A gripper's cable comes straight out of its side and has to run on towards the jaws, into the customer's duct. This part makes the turn and keeps the cable there.

Datum: the point where the cable axis meets the housing's side.

- Cable 4.6 mm in diameter, with a polyurethane jacket. It lies still in use.
- A soft polyurethane cone is moulded round the cable, ending 19.5 mm out. It must grip this part from 15 mm out.
- Turn: 90 degrees, then parallel to the housing.
- Nothing may stand more than 50 mm out from the side.
- The duct takes over 50 mm along from the cable axis.
- Tugs of 30 N, indoors, 0 to 40 °C.
- 1,500 a year.

A thick-walled polyurethane tube does this without a mould. It is cut to length, pushed over the cable and set hot in a form. TPU also bonds to the cone.

The tube is 9.2 mm outside and 4.6 mm inside. The 2.3 mm wall keeps the bore from collapsing in a bend that stretches the outside by 4.6 / 16 = 29%, which is why it is set hot and not just pulled round.

It starts 15 mm out, so the cone holds 4.5 mm of it. The centre line turns at 16 mm radius and ends 43 mm along, short of the duct. Its outermost point is 40.8 + 4.6 = 45.4 mm from the housing.

The cable's inside radius is then 13.7 mm, where five diameters, 23 mm, would be usual. Even starting right at the cone's end, that would stand out 49.4 mm, hard against the limit. I accept the tighter bend because the cable doesn't flex here.

The part in CadQuery (millimetres):

```python
"""Cable elbow. A thick sleeve, pushed over the cable and set to its bend hot. Origin on the body's narrow face."""

import cadquery as cq

ELBOW_D, ELBOW_R, ELBOW_REACH, ELBOW_DROP = 9.2, 16, 40.8, 43
CABLE_D, ELBOW_START = 4.6, 15  # the cone bonds to the bare jacket just before the elbow

path = (
    cq.Workplane("XZ")
    .moveTo(-ELBOW_START, 0)
    .lineTo(-ELBOW_REACH + ELBOW_R, 0)
    .tangentArcPoint((-ELBOW_REACH, -ELBOW_R), relative=False)
    .lineTo(-ELBOW_REACH, -ELBOW_DROP)
    .wire()
)

elbow = (
    cq.Workplane("YZ", origin=(-ELBOW_START, 0, 0))
    .circle(ELBOW_D / 2)
    .circle(CABLE_D / 2)
    .sweep(path)
)

result = elbow
```
